A cart's drive wheel sits in a welded bracket that must come off the frame and go back in line; this is the bracket's upper member, 200 a year. The frame offers a flat pad, 300 mm across the cart and 440 along it. From the pad's centre (across, along) it has M16 threads at (±120, ±130) and (0, ±197), and 16.1 mm dowel holes, 25 deep, at (120, 60) and (-120, -60). Below, the bracket's two side plates stand 74 to 94 mm either side of centre, and cross ribs end 168 mm fore and aft. The wheel pushes up with 30 kN at most, and braking drags it with 10.1 kN at the floor, 402 mm under the pad.

The pad fixes the outline and the holes; what is left to settle is thickness, fits and how the plate survives welding.

It is laser-cut from 20 mm S355 to the pad's 300 x 440, with R15 corners. Braking tips the bracket with 10.1 x 0.402 = 4.1 kN m. Shared over the six bolts, that pulls the outermost with about 5.5 kN, little for an M16.

Two 16 x 40 dowels bring the wheel back in line. They are pressed into 15.97 holes here, with half their length in the plate, and slip into the pad. Being 268 apart, their 0.1 mm of play lets the bracket turn by only about 0.02 degrees.

Welding the side plates on would shift finished holes, so bolt and dowel holes are drilled afterwards, from the same jig as the pad. The dowel holes are drilled undersize and reamed to 16 P7, since a drill alone would not hold the press fit. The bolt holes are 17.5, so that the dowels alone locate.

The part in OpenSCAD (millimetres):

```openscad
// Bracket top.

$fn = 96;

PLATE_T = 20;
PAD_L = 440;
PAD_W = 300;
PAD_R = 15;
PAD_BOLTS = [
    for (x = [-120, 120], y = [-130, 130]) [x, y],
    [0, -197],
    [0, 197]
];
PAD_DOWELS = [[120, 60], [-120, -60]];
DOWEL_TIGHT = 15.97;
CLEAR_M16 = 17.5;
eps = 0.01;

// Through holes along z.
module holes(d, points) {
    for (p = points)
        translate([p[0], p[1], -eps])
            cylinder(d = d, h = PLATE_T + 2 * eps);
}

difference() {
    linear_extrude(PLATE_T)
        offset(r = PAD_R)
            square([PAD_W - 2 * PAD_R, PAD_L - 2 * PAD_R], center = true);
    holes(CLEAR_M16, PAD_BOLTS);
    holes(DOWEL_TIGHT, PAD_DOWELS); // P7
}
```
